Carriages of a transport oval run round each half-circle end on this piece, at a centre-line radius of 150 mm; heights here are from the base plate's top. Each carriage has four hardened wheels, 22 mm in diameter and 8 mm wide, with a 70° V groove 17 mm across at its root; their centres run at radii 131.5 and 168.5 mm, their mid-plane is 6 mm up and the carriage's underside 11.5 mm up, and they load the piece with 48 N outward in all and up to about 105 N up or down at each wheel. The plate has a ledge 1.5 mm high whose outer face, at radius 144.5 mm, touches at 0° and 180° only, and M4 threads at radius 150 mm and 10, 40, 70, 110, 140 and 170°; straight rails start 0.1 mm beyond both ends, in dry indoor air, and we need 200 a year.

Hard wheels on narrow flanks need a hard track, so I use 42CrMo4, milled from a plate blank, with the edges hardened and then ground. One piece spans the full 180°, which keeps joints out of the curve.

The section is a double V of 70°, 20 mm across its sharp apexes. Flattening each tip by 0.6 mm keeps it off the root of the wheel's groove, so only the flanks bear. Below it an 11 mm stem puts the inner face on the ledge at radius 144.5 mm and clears the wheels' rims by 2 mm on both sides.

The top is 9 mm up, 2.5 mm under the carriage, which is too little for a screw head to stand on it. Six counterbores, 8 mm wide and 4.2 mm deep, sink the 4 mm heads of M4 cap screws. They leave 1.7 mm of wall at the top, and their floors have a 0.5 mm corner radius.

The model, in OpenSCAD:

```openscad
// Curved rail. Here z = 0 is the base plate's underside, 12 mm below its top.

$fn = 96;

M4_CLEARANCE_D = 4.5;
Z_BASE = 12;
R_RAIL = 150;
RAIL_WIDTH = 20;
V_ANGLE = 70;
V_TIP = 0.6;
Z_VEE = 18;
RAIL_FLANGE = 6;
RAIL_STEM = 11;
Z_RAIL_TOP = Z_VEE + RAIL_FLANGE / 2;
V_SLOPE = tan(V_ANGLE / 2);
RAIL_BORE_D = 8;
RAIL_BORE_DEPTH = 4.2;
RAIL_BORE_CORNER = 0.5;
RAIL_SCREW_ANGLES = [10, 40, 70, 110, 140, 170];
eps = 0.01;

// The rail's outline as (r, z), anticlockwise.
module rail_section(centre = R_RAIL) {
    apex = RAIL_WIDTH / 2;
    half = RAIL_FLANGE / 2;
    shoulder = apex - half / V_SLOPE;
    side = [
        [RAIL_STEM / 2, Z_BASE],
        [RAIL_STEM / 2, Z_VEE - half],
        [shoulder, Z_VEE - half],
        [apex - V_TIP, Z_VEE - V_TIP * V_SLOPE],
        [apex - V_TIP, Z_VEE + V_TIP * V_SLOPE],
        [shoulder, Z_RAIL_TOP]
    ];
    polygon(concat(
        [for (p = side) [centre + p[0], p[1]]],
        [for (i = [len(side) - 1 : -1 : 0]) [centre - side[i][0], side[i][1]]]
    ));
}

// Screw hole and counterbore, with a rounded corner around the bore's floor.
module screw_hole() {
    floor_z = Z_RAIL_TOP - RAIL_BORE_DEPTH;
    corner_r = RAIL_BORE_D / 2 - RAIL_BORE_CORNER;
    rotate_extrude()
        polygon(concat(
            [[0, Z_BASE - eps], [M4_CLEARANCE_D / 2, Z_BASE - eps], [M4_CLEARANCE_D / 2, floor_z]],
            [for (a = [-90 : 10 : 0])
                [corner_r + RAIL_BORE_CORNER * cos(a),
                 floor_z + RAIL_BORE_CORNER * (1 + sin(a))]],
            [[RAIL_BORE_D / 2, Z_RAIL_TOP + eps], [0, Z_RAIL_TOP + eps]]
        ));
}

difference() {
    rotate_extrude(angle = 180, $fn = 360)
        rail_section();
    for (angle = RAIL_SCREW_ANGLES)
        rotate([0, 0, angle])
            translate([R_RAIL, 0, 0])
                screw_hole();
}
```
